Two upright legs hang from a cross bar and hold a tilting camera tray between them. One design should serve both sides, turned round. The datum is the tilt axis.

The bar is 2 mm thick, 25 mm wide, and centred 80 mm above the axis; its end has a tab 18 mm wide. At the axis sits a flanged bearing, 7.938 mm outside, with the flange on the inner face.

A micro servo goes in from outside: body 22.8 x 12.2 mm, upright, centred 29.5 mm above the axis, with M2 ear holes 27.8 mm apart. On the tray's side a 2 mm pin swings 8.5 mm below the axis; the leg must stop it at 47 degrees each way. A spacer of 5.5 mm sweeps past 20 mm below.

A hard landing pushes 4 N sideways at the axis. It flies, so grams matter. 4,000 a year.

Everything here lies in one plane, so the leg is a flat 2 mm plate of 6061-T6, laser-cut. The bar's tab goes through an 18.2 x 2.2 mm slot and is peened over, which saves brackets and screws. The seat is reamed to 7.96 mm for a bonded bearing and countersunk where the flange sits.

The servo's bay is 23.3 mm high and open to one edge, with tapped M2 holes above and below, and a second pair 7.5 mm toward the open side. The bay leaves a web only 7.3 mm wide at its top, 41 mm above the axis. There 4 N gives 4 × 41 / 4.85 mm³ = 34 MPa, against a yield of 276. The edge bulges outward beside the bay to keep that web.

The nose has a 10 mm radius, so the spacer passes. A notch in it, down to 7 mm radius, lets the pin swing, and its flanks are the stops. A window higher up saves weight, at about the same stress. The most strained place is beside the tab's slot, where 6.8 mm of width is left 79 mm above the axis: 4 × 79 / 4.53 mm³ = 70 MPa, a quarter of the yield.

The part in build123d (millimetres):

```python
"""Yoke leg, drawn flat: the tilt axis is Z, up is +Y, and the bearing's flange sits on the face at Z = 0.

ROLL_Z, TILT_Z and BAR_Z are heights above the ground.
"""

from math import cos, radians, sin
from types import SimpleNamespace
from build123d import *

INCH = 25.4
M2 = 2
PIN_D = 2
SHEET = 2
LEAD_IN = 0.4
ROLL_Z, TILT_Z = 138, 62
TILT_RANGE = 45
TILT_STOP = TILT_RANGE + 2
BEARING_D = 5 * INCH / 16
BEARING_SEAT_D = 7.96  # reamed: the bearing's outer ring slips in and is bonded
YOKE_W = 25
BLOCK_T = 6
LEG_H = 84
BAR_Z = ROLL_Z + BLOCK_T / 2
TAB_W, TAB_PLAY = 18, 0.2
STOP_NOTCH_R = 7
LEG_NOSE_R = 10
LEG_BULGE = (15.5, 20)
LEG_WINDOW = [(-6.5, 71), (-4, 49), (4, 49), (6.5, 71)]
BAY_Z, BAY_BACK = 29.5, 7
BAY_HOLE_ROWS = (0, -7.5)
MICRO = SimpleNamespace(length=22.8, width=12.2, up=6.8, down=15.9, ears=32.3, holes=27.8, mid=-5.3, horn=11, stall=0.18, speed=600, amps=0.8)
SERVO_PLAY = 0.5


def turned(points, angle):
    """Points of the XY plane, turned about the origin."""
    c, s = cos(radians(angle)), sin(radians(angle))
    return [(x * c - y * s, x * s + y * c) for x, y in points]


def rounded_polygon(points, radius):
    with BuildSketch() as outline:
        with BuildLine():
            Polyline(*points, close=True)
        make_face()
        fillet(outline.vertices(), radius)
    return outline.sketch


BAY_HOLES = [(u, BAY_Z + s * MICRO.holes / 2) for u in BAY_HOLE_ROWS for s in (-1, 1)]


def stop_notch():
    """What the stop pin sweeps in the leg's nose."""
    apex, reach = PIN_D / 2 / sin(radians(TILT_STOP)), 2 * LEG_NOSE_R
    with BuildSketch() as notch:
        with Locations((0, apex)):
            Polygon((0, 0), *[turned([(0, -reach)], s * TILT_STOP)[0] for s in (-1, 1)], align=None)
        Circle(STOP_NOTCH_R, mode=Mode.SUBTRACT)
    return notch.sketch


half, window, notch = YOKE_W / 2, rounded_polygon(LEG_WINDOW, 1.5), stop_notch()
heel = turned([(LEG_NOSE_R, 0)], -30)[0]
with BuildPart() as leg:
    with BuildSketch() as side:
        with BuildLine():
            Polyline((half, LEG_H - 12), (half, LEG_H), (-half, LEG_H), (-half, LEG_H - 12), (-LEG_NOSE_R - 1, BAY_Z + 15), (-LEG_NOSE_R - 1, BAY_Z - 15), (-LEG_NOSE_R, 0))
            ThreePointArc((-LEG_NOSE_R, 0), (0, -LEG_NOSE_R), heel)
            TangentArc(heel, LEG_BULGE, tangent=(1, 2))
            Line(LEG_BULGE, (half, LEG_H - 12))
        make_face()
        with Locations((BAY_BACK, BAY_Z)):
            RectangleRounded(YOKE_W, MICRO.length + SERVO_PLAY, 0.5, align=(Align.MAX, Align.CENTER), mode=Mode.SUBTRACT)
        fillet(side.vertices().group_by(Axis.Y)[-1], 2)
        add(window, mode=Mode.SUBTRACT)
        add(notch, mode=Mode.SUBTRACT)
        with Locations((0, BAR_Z + SHEET / 2 - TILT_Z)):
            Rectangle(TAB_W + TAB_PLAY, SHEET + TAB_PLAY, mode=Mode.SUBTRACT)
        with Locations(*BAY_HOLES):
            Circle(M2 / 2, mode=Mode.SUBTRACT)
    extrude(amount=SHEET)
    with Locations(Plane.XY.reverse()):
        CounterSinkHole(BEARING_SEAT_D / 2, BEARING_D / 2 + LEAD_IN / 2, counter_sink_angle=90)

result = leg.part
```
